- Soft raised strip on the lining of a thigh cuff, against the wearer's clothes. It cushions and leaves air gaps.
- Datum: the lining's centre line. The lining is 145 mm wide, with a hem seam 66.5 mm each side of that line.
- It bends in facets; the shortest flats are 26 mm long, and the strip lies across them.
- The longer flats are 44, 75 and 85 mm.
- Sweat, rubbing and frequent washing.
- Nine on each of two cuffs, so 540 a year.

A strip across a bend would buckle when the cuff closes, so each one has to fit on a single flat. At 22 mm wide it leaves 2 mm on either side of the shortest flat.

It is 127 mm long. Its ends lie 63.5 mm from the centre line, 3 mm inside the hem seam, so the two rows of stitching don't meet. Corners of 6 mm leave no sharp points to lift in the wash.

The material is padded loop fabric 4 mm thick, which stands far enough off the lining to leave channels for air. All flats take the same strip, the two longest two or three of them, so one pattern is laser cut in rows from the roll and sewn on.

The model, in OpenSCAD:

```openscad
// Thigh liner rib.

$fn = 96;

RIB_T = 4;
RIB_W = 22;
THIGH_WIDTH = 135;
END_GAP = 4;
CORNER_R = 6;

module oblong(x, y, r) {
    offset(r) square([x - 2 * r, y - 2 * r], center = true);
}

linear_extrude(RIB_T)
    oblong(RIB_W, THIGH_WIDTH - 2 * END_GAP, CORNER_R);
```
